Four of these carry a robot's folding radio arch, two on each side. Each joins the bed's side tube to a steel pivot disc that stands clear of it.

Requirements, measured from the arch's pivot axis:

- Bridge the 27 mm from the side tube's outer face to the back of the disc.
- The side tube is 20 mm high, with its middle 20 mm above the axis. The stubs' middles lie 45 mm ahead of the axis and 45 mm behind it.
- A clamp bolt's round head, 24 mm across and 5 mm thick, lies against the disc's back. With the arch folded, its centre is 65 mm ahead of the axis and level with it. It must pass freely.
- A jolt on the arch turns each disc with 66 N m.
- 800 a year, outdoors.

The two stubs take the disc's 66 N m as a pair of forces 90 mm apart, 733 N each. At the side tube's face this bends a stub with 733 N × 27 mm = 20 N m.

A 20 by 20 by 1.5 mm S235 tube bears that at about 33 MPa. It has the side tube's height, so their upper and lower faces lie flush. There the stub's walls meet the side tube's edges, which are rounded to 2 mm, and the weld must fill the groove between them. A 30 mm square tube in the same place would foul the clamp bolt's head when the arch is folded; this one leaves 3 mm. The weld on the disc's back stands in that gap: a 2 mm fillet leaves 1 mm, so it must be no larger at the corner next to the head.

It is a plain 27 mm length with square saw cuts. Disc and side tube close its two ends, so it needs no caps.

The model, in CadQuery:

```python
"""Arch stub. Its length runs along z, and the origin is its own middle, not the arch's pivot axis."""

import cadquery as cq

TUBE, TUBE_WALL, TUBE_R = 20, 1.5, 2
THICK = 4
BED_W = 840
ARCH_W = 950
DISC_X = ARCH_W / 2 - TUBE
STUB_L = DISC_X - 2 * THICK - BED_W / 2


def rounded_bar(width, radius, length):
    return cq.Workplane("XY").box(width, width, length).edges("|Z").fillet(radius)


length = STUB_L

result = rounded_bar(TUBE, TUBE_R, length).cut(
    rounded_bar(TUBE - 2 * TUBE_WALL, TUBE_R - TUBE_WALL, length)
)
```
